On each side of a tracked carrier, one M12 × 35 bolt draws the drive sprocket onto a tapered motor shaft with 60 kN, and this piece passes that force from bolt to sprocket. The sprocket's hub is 70 mm across with a 30 mm bore at its outer face and a 10 mm wide keyway reaching 20.8 mm from the axis; the shaft ends 3 mm below that face and has 30 mm of thread, and a lock washer of 13 × 19.5 mm, 2.5 mm thick, lies under the bolt's head. It works in mud and water, must not dish, because the bolt would lose its pull, and we need 80 a year.

This is a small plate bent over a hole. The bolt presses at about 16 mm diameter, while the hub carries it from 30 mm outward.

With a 54 mm disc 8 mm thick, the section through the middle has (54 - 13.5) × 8² / 6 = 432 mm³. The stress is 60 kN × 6.9 mm / π / 432 mm³ = 305 MPa if the hub carries it at the bore's edge, and about 570 MPa if the contact moves out to the middle of the ring. Mild steel would dish in either case. Quenched and tempered 42CrMo4 stays flat.

The 54 mm diameter covers the keyway's end with 6 mm to spare and keeps the pressure on the hub near 40 MPa. At 8 mm thick it still leaves 21 mm of the bolt in the shaft.

It is turned from bar with a 13.5 mm bore and 0.8 mm chamfers, then zinc plated against the wet.

CAD program (CadQuery, mm):

```python
"""Sprocket washer."""

import cadquery as cq

CLEAR = {3: 3.4, 4: 4.5, 5: 5.5, 6: 6.6, 8: 9, 10: 11, 12: 13.5, 20: 22}  # clearance holes by thread
END_WASHER_D = 54
END_WASHER_T = 8

outer = END_WASHER_D
bore = CLEAR[12]
length = END_WASHER_T
edge = 0.8

result = (
    cq.Workplane("XY")
    .circle(outer / 2)
    .circle(bore / 2)
    .extrude(length)
    .faces("<Z or >Z")
    .edges()
    .chamfer(edge)
)
```
